The steered front wheel of a street sweeper runs on two 25 × 52 × 15 ball bearings in a welded fork. From the wheel's middle plane, each bearing lies 30 to 45 mm out, with a distance tube between the inner rings. Each leg lies 52 to 62 mm out and has a 30 mm bore; the gap between the legs varies a little from weld to weld.

On the left, a flanged spacer fills the room between bearing and leg and sleeves the leg's bore down to 25 mm, ending 61 mm out. A washer 3 mm thick and a self-locking M20 × 1 nut, 9.6 mm high, close that side. Hitting a 50 mm edge puts 10 kN on the wheel. The axle must come out for a tyre change, in wet and dirt. 300 a year.

The axle must clamp the bearings without pulling the fork's legs together. So it is fixed to the left leg only. Its shoulder, 45 mm right of the middle, presses the right inner ring; the nut draws rings, distance tube and spacer against the left leg. On the right a 29.96 mm land slides in the 30 mm bore and takes up the fork's width.

It is turned from C45 and phosphated. Each leg carries 5 kN, 19.5 mm from the bearing's middle: 5,000 × 19.5/1,530 = 64 MPa at the 25 mm diameter, so no heat treatment is needed.

The 25 mm part ends at 61 mm, 1 mm inside the leg's outer face, so the washer bears on the leg and not on the axle. The M20 × 1 thread follows after an 18.4 mm relief and ends 3.4 mm past the nut.

The land stands 14 mm out of the right leg. A 7 mm cross hole there takes a bar, to hold the axle against the nut or twist it out.

CAD program (build123d, mm):

```python
"""Front axle. z runs along it from the wheel's middle plane, positive to the left. Its nut draws bearings, distance tube and spacer against the left leg; its land slides in the right leg, which takes up the fork's width.
The cross hole takes a bar."""

import math
from build123d import *

LEG_Y = (52, 62)
FRONT_BEARING, FRONT_BEARING_Y, AXLE_SEAT, AXLE_ENDS = (25, 52, 15), 30, 30, (-76, 78)  # 6205; seat: the bore in each leg, made in line after welding


def outline(points, radius=0):
    """A polygon; a third number rounds that corner, or radius all of them."""
    corners, edges = [Vector(p[0], p[1]) for p in points], []
    if sum(a.cross(b).Z for a, b in zip(corners, corners[1:] + corners[:1])) < 0:
        return outline(points[::-1], radius)
    for k, (p, here) in enumerate(zip(points, corners)):
        back, on, r = (corners[k - 1] - here).normalized(), (corners[(k + 1) % len(points)] - here).normalized(), p[2] if len(p) > 2 else radius
        half = math.acos(back.dot(on)) / 2
        edges.append([here + back * r / math.tan(half), here + (back + on).normalized() * r * (1 / math.sin(half) - 1), here + on * r / math.tan(half)] if r else [here])
    arcs = [[Edge.make_three_point_arc(*e)] if len(e) > 1 else [] for e in edges]
    lines = [[Edge.make_line(a[-1], b[0])] if (a[-1] - b[0]).length > 1e-6 else [] for a, b in zip(edges, edges[1:] + edges[:1])]
    return Face(Wire([e for arc, line in zip(arcs, lines) for e in arc + line]))


def disc(centre, d):
    return Face(Wire.make_circle(d / 2, Plane((*centre, 0))))


def pad(plane, faces, start, end, mode=Mode.ADD):
    """Extrudes one sketch, or several, between two heights over a plane."""
    extrude([plane.offset(start) * face for face in (faces if isinstance(faces, list) else [faces])], end - start, dir=plane.z_dir, mode=mode)


def pocket(plane, faces, start, end):
    pad(plane, faces, start, end, Mode.SUBTRACT)


def holes(plane, d, centres, start, end):
    pocket(plane, [disc(c, d) for c in centres], start, end)


def spin(points, mode=Mode.ADD, radius=0):
    """Revolves the outline (r, z) about Z; a third number is that corner's chamfer."""
    cut = []
    for k, p in enumerate(points):
        here = Vector(p[0], p[1])
        cut += [tuple(here + (Vector(q[0], q[1]) - here).normalized() * p[2])[:2] for q in (points[k - 1], points[(k + 1) % len(points)])] if len(p) > 2 else [p]
    revolve(Plane.XZ * outline(cut, radius), Axis.Z, mode=mode)


END = Plane.YZ

(right, left), land, r, shoulder, neck = AXLE_ENDS, AXLE_SEAT / 2 - 0.02, FRONT_BEARING[0] / 2 - 0.01, -FRONT_BEARING_Y - FRONT_BEARING[2], LEG_Y[1] - 1
with BuildPart() as axle:
    spin([(0, right), (land, right, 1), (land, shoulder, 0.5), (r, shoulder), (r, neck, 1), (9.2, neck), (9.2, neck + 3), (10, neck + 3), (10, left, 0.8), (0, left)])
    holes(END, 7, [(0, right + 7)], -20, 20)

result = axle.part
```
